Stones can fly out under the back edge of a mower deck towards the user's feet, and this flap has to stop them. It hangs on a fixed 5 mm steel wire that runs across the machine between two brackets, 400 mm apart inside. The deck's edge is 7 mm above the wire's axis. The ground lies 51 mm below the axis at the middle cutting height, and about 30 mm nearer or further at the ends of the range. The flap must follow the ground under its own weight, swing away over bumps and come back, and slide over grass without digging in. It meets wet clippings, sun, frost and some petrol. One per mower, 100,000 a year.

The same section serves over the whole width, so I extrude it in PVC and saw it to 398 mm, which leaves 1 mm at each bracket. No mould is needed.

The top is a round bead of 10.8 mm with a 6 mm bore, so it swings freely on the 5 mm wire and still passes 1.6 mm below the deck's edge. From it hangs a 2.4 mm web. The bottom is a hollow bead, 14 mm across, which puts weight where it pulls the flap down and gives a round edge to slide on the grass.

The flap reaches 45 mm below the wire. At the middle height that leaves 6 mm to the ground; at the lowest setting it trails on the grass, and at the highest the gap grows to about 36 mm. A longer flap would close that gap but drag more at the low settings.

The part in FreeCAD (millimetres):

```python
"""Trailing shield."""

import FreeCAD as App
import Part
from FreeCAD import Vector

SIDE = 200
SHIELD_WIRE = 5
SHIELD_HALF = SIDE - 1

z0 = -SHIELD_HALF
z1 = SHIELD_HALF
length = z1 - z0

wire_sleeve = Part.makeCylinder(5.4, length, Vector(0, 0, z0))
web = Part.makeBox(2.4, 31, length, Vector(-2.4 / 2, -20 - 31 / 2, z0))
tube = Part.makeCylinder(7, length, Vector(0, -38, z0))

tube_bore = Part.makeCylinder(4.8, length, Vector(0, -38, z0))
wire_bore = Part.makeCylinder(SHIELD_WIRE / 2 + 0.5, length, Vector(0, 0, z0))

result = wire_sleeve.fuse(web).fuse(tube).cut(tube_bore).cut(wire_bore).removeSplitter()
Part.show(result)
```
